- Presses the fingers of a brass earth contact onto the plug's pin, so that the contact force doesn't depend on the brass staying springy.
- The contact is a sleeve of 9 mm outside diameter, slit into four fingers over 20 mm. Measured from its mouth, a groove of 8.8 mm diameter and 2.4 mm width is centred at 2.6 mm.
- The spring goes on over the mouth, which widens from 8.4 to 9 mm, and must snap into the groove.
- The fingers' bore is 6.8 mm at rest. A 7 mm pin spreads them; a 6.8 mm gauge pin must still be held against 5 N.
- Walls round the sleeve leave a space 13 mm across.
- Needed: 60,000 a year. Outdoor socket, damp air, −25 to +40 °C.

The 6.8 mm gauge is exactly as thick as the fingers' bore, so the brass alone would not grip it. All of that force has to come from a spring that is already tight in its groove.

I use three coils of 0.5 mm stainless spring wire, formed without hooks or ends that stand out. Stainless wire needs no coating in damp air.

- **Three coils:** stress in the wire depends on how far a coil is opened, not on the number of coils. Three therefore press about three times as hard as one at the same stress. At 0.55 mm pitch they take 3 x 0.55 + 0.5 = 2.15 mm of the 2.4 mm groove.
- **Preload:** the coil is wound 75° tighter than it is drawn, to a mean radius of 4.31 mm instead of 4.61 mm. Round the 8.8 mm groove it opens to 8.8/2 + 0.25 = 4.65 mm, and to 4.75 mm with a 7 mm pin. The wire then carries 185,000 x 0.25 x (1/4.31 − 1/4.75) = 990 MPa.
- **Outside:** 10 mm with a 7 mm pin, well inside the 13 mm space.
- **Fitting:** as wound, the coil has a bore of 2 x 4.31 − 0.5 = 8.12 mm, so it won't start on the 8.4 mm mouth by itself. It needs a fitting cone, held against the mouth, that widens from 8 to 8.5 mm. The mouth then opens the coil to 9 mm, no further than a 7 mm pin does.

The part in CadQuery (millimetres):

```python
"""Earth sleeve spring, drawn opened as on the contact, with its middle at z = 0. It is wound tighter, to a mean radius of 4.31."""

import math

import cadquery as cq

tail_d = 9
sleeve_d = 7.4
ring_pitch = 0.55
ring_turns = 3
ring_sunk = 0.1


def ring_sizes(earth):
    """Wire, coil radius and preload in degrees: enough to hold the IEC 60309-2 gauges of 4.8 and 6.8 with 2.5 and 5 N."""
    wire, wound = (0.5, 75) if earth else (0.4, 60)
    return wire, (tail_d if earth else sleeve_d) / 2 - ring_sunk + wire / 2 - 0.04, wound


earth = True

wire, r, _ = ring_sizes(earth)
z0 = -ring_pitch * ring_turns / 2
coil = cq.Wire.makeHelix(ring_pitch, ring_pitch * ring_turns, r, center=cq.Vector(0, 0, z0))
start = cq.Plane(origin=(r, 0, z0), xDir=(1, 0, 0), normal=(0, 2 * math.pi * r, ring_pitch))

result = cq.Workplane(start).circle(wire / 2).sweep(coil, isFrenet=True)
```
